Two of these hang a power strip in the back of a server rack, 40,000 a year in all. The strip is lifted on and off by hand. Datum: the strip's flat rear face, mm.
- Rack side: keyhole in 2 mm sheet, entry 13 across, slot 7.5 wide, lift 15. At least 10 is free behind the sheet.
- Strip side: an M4 clinch nut, its thread running from 0.3 to 3.2 inside the rear face; 9 is free inside before other parts begin.
- Load: 270 N downward, which one of them may have to carry alone if the keyholes are uneven.
- It is fitted last, from behind, with a common hand tool.
- Indoor air, dry; no rust over the strip's life.

The keyhole sets the two diameters. A 12 mm head passes the 13 mm entry and overlaps the slot by about 2.2 mm a side. A 7 mm neck drops into the 7.5 mm slot. The neck is 3 mm long, so the 2 mm sheet slides behind the head with 1 mm to spare.

The M4 thread is the weak section. With the sheet against the head, the load acts 2 mm from the strip's face and 2.3 mm from the nut's first thread: 270 N x 2.3 mm = 621 N mm. On a root of 3.14 mm that is about 204 MPa, with no help counted from the neck's shoulder, which is tightened against the strip. A pull test should confirm it.

The diameters fall one way from head to thread, which suits cold heading in C10C steel with a rolled thread and 5 µm of zinc. The head is 2.5 mm thick, its rim is rounded 0.5 mm so that it slides past the sheet, and a 3 mm hex socket takes the key.

CAD program (CadQuery, mm):

```python
"""Mounting peg. Its shoulder lies on z = 0, its thread points down."""

import math

import cadquery as cq

PEG_HEAD, PEG_NECK, PEG_THREAD, PEG_SOCKET = (12, 2.5), (7, 3), (4, 6), (3, 2)

peg = (
    cq.Workplane("XY")
    .circle(PEG_THREAD[0] / 2)
    .extrude(-PEG_THREAD[1])
    .faces(">Z")
    .workplane()
    .circle(PEG_NECK[0] / 2)
    .extrude(PEG_NECK[1])
    .faces(">Z")
    .workplane()
    .circle(PEG_HEAD[0] / 2)
    .extrude(PEG_HEAD[1])
    .edges(cq.selectors.RadiusNthSelector(-1))
    .fillet(0.5)
    .faces(">Z")
    .workplane()
    .polygon(6, PEG_SOCKET[0] / math.cos(math.pi / 6))
    .cutBlind(-PEG_SOCKET[1])
)

result = peg
```
